- Hangs a spray nozzle below a drone's rotor and leads its hose down to it.
- Datum: the rod's upper end, on its axis.
- Upper end: fits over a spigot, 12.8 mm in diameter and 18 mm long, and is glued there.
- Lower end: enters a nozzle socket with a 16.1 mm bore, 12 mm deep. A hose port, 10 mm in diameter, stands 10 mm up inside the rod. A grub screw in the socket bears on the rod 6 mm from its end.
- The nozzle adds 51 mm below the rod. Its tip should hang about 230 mm below the datum.
- A 6 mm hose arrives from the side, about 33° off the axis and some 50 mm down.
- Load: 20 N sideways at the tip.
- Spray chemicals; 600 a year.

The two ends nearly fix the section: 16 mm outside for the nozzle, and a 13 mm bore for the spigot, which also clears the hose port. A length of 181 mm puts the tip 232 mm down. Phenolic laminate tube is light at the end of an arm and only needs sawing and one slot.

The hose enters through a slot in one wall, 34 x 8 mm, centred 50 mm down. The width clears the 6 mm hose, and the length lets it slant in and bend down without kinking. The slot starts 33 mm down, well below the glued spigot.

The slot is also the weakest place. From there to the tip is about 195 mm, so 20 N gives 3.9 N m. With the slot on the stretched or squeezed side that is about 30 MPa, roughly a third of what the laminate bears. A much harder snag will break the rod, which is cheap to replace.

CAD program (CadQuery, mm):

```python
"""Nozzle rod. It lies along x: its upper end is at x = 0, and x runs down the rod."""

import cadquery as cq

ROD_D, ROD_BORE, ROD_L = 16, 13, 181
ROD_SLOT_Z, ROD_SLOT_L, ROD_SLOT_W = 50, 34, 8


def tube(d, bore, length):
    return cq.Workplane("YZ").circle(d / 2).circle(bore / 2).extrude(length)


# the hose goes in here
slot = (
    cq.Workplane("XY")
    .center(ROD_SLOT_Z, 0)
    .slot2D(ROD_SLOT_L, ROD_SLOT_W)
    .extrude(ROD_D)
)

result = tube(ROD_D, ROD_BORE, ROD_L).cut(slot)
```
